A robot's tool shaft slides up and down through a turning nut. If it runs past the top of its stroke, the tool flange must land softly on the nut's lower end. Distances are measured down from that end.
- Nut: 43 mm outside, plain for more than 8 mm above its end.
- Shaft: 25 mm, sliding through.
- Flange: its hub, 40 mm across, has its top at 28 mm when the stroke ends. It must run 3 mm further before it is stopped.
- A fixed cone surrounds the place, with a 60 mm opening at 20.5 to 23 mm.
- Thrust in an overrun: up to 945 N.
- The part turns with the nut at up to 1,875°/s and must stay on it without tools or screws.
- 500 a year.

The flange has to be caught by something soft that holds itself on the nut. A cap turned from TPU rod does both, and at 500 a year it needs no mould.

Its upper end is a cup 8 mm deep with a bore of 41.7 mm. Pressed over the 43 mm nut, it stretches by 1.3 mm and grips.

Below the nut the cap is 28 mm long, so its end is level with the flange's hub at the top of the stroke. A recess there, 44 mm wide and 3 mm deep, lets the 40 mm hub in for the overtravel before it touches. The 945 N then presses on a ring between the 27 mm bore and the hub's edge, at less than 2 MPa.

Outside it is 58 mm across, which leaves 1 mm to the cone's opening and nearly closes it.

CAD program (build123d, mm):

```python
"""Lower buffer, drawn upside down: z = 0 is the nut's lower end, and z points down."""

import math
from collections import namedtuple
from build123d import *

def lean(height, degrees):
    return height * math.tan(math.radians(degrees))


OUTER_Z = 362
TOOL_RAISED_Z = 281
OVERTRAVEL = 3  # between each end of the stroke and its buffer
Nut = namedtuple("Nut", "seat ring face length")
SPLINE_NUT = Nut(12, 25, 32, 67)
PULLEY_BORE = 27
TOOL_H = 30
BUFFER_D, BUFFER_BORE, BUFFER_GRIP, BUFFER_RECESS = 58, 41.7, 8, 44
SPLINE_END = SPLINE_NUT.seat + SPLINE_NUT.face - SPLINE_NUT.length
LOWER_BUFFER_T = OUTER_Z + SPLINE_END - TOOL_RAISED_Z - TOOL_H
CUT = Mode.SUBTRACT


def half_section(profile):
    """Half the section of a round piece, from (diameter, z) corners."""
    with BuildSketch(Plane.XZ) as section:
        with BuildLine():
            Polyline([(d / 2, z) for d, z in profile], close=True)
        make_face()
    return section.sketch


class Turned(BasePartObject):
    """A round feature about z, from (diameter, z) corners."""

    def __init__(self, profile, mode=Mode.ADD):
        super().__init__(Solid.revolve(half_section(profile).face(), 360, Axis.Z), mode=mode)


class Round(Turned):
    """A boss or hole from z0 to z1; with draft it narrows toward z1."""

    def __init__(self, d, z0, z1, mode=Mode.ADD, draft=0.0):
        super().__init__([(0, z0), (d, z0), (d - 2 * lean(abs(z1 - z0), draft), z1), (0, z1)], mode)


def broken(d, z0, z1, edge=0.3):
    """The corners of a turned diameter with both edges broken."""
    return [(d - 2 * edge, z0), (d, z0 + edge), (d, z1 - edge), (d - 2 * edge, z1)]


thickness = LOWER_BUFFER_T
recess = OVERTRAVEL

with BuildPart() as cap:
    revolve(half_section([(PULLEY_BORE, 0), (BUFFER_BORE, 0), (BUFFER_BORE, -BUFFER_GRIP), *broken(BUFFER_D, -BUFFER_GRIP, thickness, 1), (PULLEY_BORE, thickness)]), Axis.Z)
    if recess:
        Round(BUFFER_RECESS, thickness - recess, thickness, CUT)

result = cap.part
```
